The floor of a round tool-changer drum, 200 a year, rides on a moving gantry and holds the carousel's fixed shaft on the drum's axis by an M8 screw from below, under 250 N of carousel and tools. With that axis as origin, it also carries a lifting cylinder by its M22 x 1.5 nose at (130, 0), which pushes with up to 290 N, a motor bracket with M5 screws at (±60, 119 ± 16), and an M8 x 1 sensor at (25, 43). The drum's sheet wall has an inside radius of 188 mm and M4 screws at 75, 110, 145, 215, 250 and 285°, and a door closes the wall's gap at 180°, its inner face at x = -194, 100 mm between its side flanges, with M4 screws at y = ±32; all of these lie 5 mm above the floor's underside.

Everything here is a hole in a flat disc or a thread in its edge, so it is laser-cut from 10 mm 6061 plate, then drilled and tapped in a jig and coated.

The edge threads set the thickness. An M4 in the middle of 10 mm has 3 mm of metal above and below. The same 10 mm gives the cylinder's nose a usable thread.

Strength is not critical. The cylinder sits 81 mm outside the line through the nearest wall screws, at 75 and 285°. 290 N there makes 23.6 N m across a section 362 mm wide, or about 4 MPa.

The radius is 187.65 mm, 0.35 mm less than the wall's, so the rolled sheet can be drawn up to it. At the door a 99 mm wide ear runs out to x = -194, which gives the door a flat edge to be screwed to. The plate weighs about 3 kg, which matters because it travels with the gantry.

The model, in build123d:

```python
"""Changer floor."""

from build123d import *

PITCH = {3: 0.5, 4: 0.7, 5: 0.8, 6: 1, 8: 1.25, 10: 1.5, 12: 1.75, 20: 2.5}
CLEAR = {3: 3.4, 4: 4.5, 5: 5.5, 6: 6.6, 8: 9, 10: 11}
SHEET = 2
FLOOR_T = 10
DRUM_R = 190
DRUM_Z = 455
DRUM_TOP = 815
LID_T = 12
LID_Z, DRUM_FLOOR = DRUM_TOP - LID_T, DRUM_Z + FLOOR_T
DRUM_PLAY = 0.35  # between the wall and the discs that it wraps
DOOR_X = -196
DOOR_W = 104
DRUM_SCREWS = (75, 110, 145, 215, 250, 285)  # degrees
TOOL_R = 130
INDEX_BELT = 119
INDEX_SENSOR = (25, 43)
TURN = {"+x": Rot(0, 90, 0), "-x": Rot(0, -90, 0), "+y": Rot(-90, 0, 0), "-y": Rot(90, 0, 0), "+z": Rot(0, 0, 0), "-z": Rot(180, 0, 0)}
CUT = Mode.SUBTRACT


def spots(way, points):
    """Places on a face that looks this way: holes go in there, and screw heads bear there."""
    return [Pos(*p) * TURN[way] for p in points]


def within(frames, places):
    return [f * p for f in (frames if isinstance(frames, list) else [frames]) for p in places]


def grid(a, b, z=0):
    return [(i * a / 2, j * b / 2, z) for i in (-1, 1) for j in (-1, 1)]


def outline(points, *holes):
    """A face through (x, y) or (x, y, corner radius), less the holes given in the same way."""
    with BuildSketch() as face:
        for corners, mode in ((points, Mode.ADD), *((h, CUT) for h in holes)):
            area = sum(a[0] * b[1] - a[1] * b[0] for a, b in zip(corners, [*corners[1:], corners[0]]))
            Polygon(*[p[:2] for p in (corners if area > 0 else corners[::-1])], align=None, mode=mode)
            for r in {p[2] for p in corners if len(p) > 2 and p[2]}:
                fillet([face.vertices().sort_by_distance((*p[:2], 0))[0] for p in corners if p[2:] == (r,)], r)
    return face.sketch


def rectangle(x0, x1, y0, y1, r=0):
    return [(x0, y0, r), (x1, y0, r), (x1, y1, r), (x0, y1, r)]


def prism(section, axis, start, end, mode=Mode.ADD):
    """Extrudes a section along an axis. It is drawn in (y, z) for x, in (x, z) for y and in (x, y) for z."""
    plane, way = {"x": (Plane.YZ.offset(start), (1, 0, 0)), "y": (Plane.XZ.offset(-start), (0, 1, 0)), "z": (Plane.XY.offset(start), (0, 0, 1))}[axis]
    extrude(plane * (outline(section) if isinstance(section, list) else section), end - start, dir=way, mode=mode)


def drill(places, d, depth):
    with Locations(*places):
        Cylinder(d / 2, depth, align=(Align.CENTER, Align.CENTER, Align.MAX), mode=CUT)


def clear(places, size, depth):
    drill(places, CLEAR[size], depth)


def tap(places, size, depth):
    """A blind thread, with the tap drill's run-out under it. A thread through a wall is drill() at its size."""
    drill(places, size, depth)
    drill(places, size - PITCH[size], depth + 2 * PITCH[size])


def local(frame, places):
    """The places as seen from a piece that stands at this frame."""
    return within(frame.inverse(), places)


WALL_SCREWS = [Rot(0, 0, a) * Pos(DRUM_R - SHEET, 0, z) * TURN["+x"] for z in (LID_Z + LID_T / 2, DRUM_Z + FLOOR_T / 2) for a in DRUM_SCREWS]
DOOR_SCREWS = spots("-x", [(DOOR_X + SHEET, y, z) for z in (LID_Z + LID_T / 2, DRUM_Z + FLOOR_T / 2) for y in (-32, 32)])
HAT = Pos(0, INDEX_BELT, DRUM_FLOOR)
HAT_SCREWS = spots("+z", grid(120, 32))


def drum_plan(extra=None):
    """The disc inside the wall, with the ear that the door is screwed to."""
    with BuildSketch() as plan:
        Circle(DRUM_R - SHEET - DRUM_PLAY)
        add(outline(rectangle(DOOR_X + SHEET, 0, SHEET - DOOR_W / 2 + 0.5, DOOR_W / 2 - SHEET - 0.5, 3)))
        if extra:
            add(outline(extra))
    return plan.sketch


DRUM = Pos(0, 0, DRUM_Z)

with BuildPart() as floor:
    prism(drum_plan(), "z", 0, FLOOR_T)
    clear([Pos(0, 0, FLOOR_T)], 8, FLOOR_T)
    drill([Pos(TOOL_R, 0, FLOOR_T)], 22, FLOOR_T)  # M22 x 1.5, ISO 6432 cylinder nose
    drill([Pos(*INDEX_SENSOR, FLOOR_T)], 8, FLOOR_T)  # M8 x 1
    drill(local(DRUM, within(HAT, HAT_SCREWS)), 5, FLOOR_T)
    tap(local(DRUM, WALL_SCREWS[len(DRUM_SCREWS):] + DOOR_SCREWS[2:]), 4, 10)

result = floor.part
```
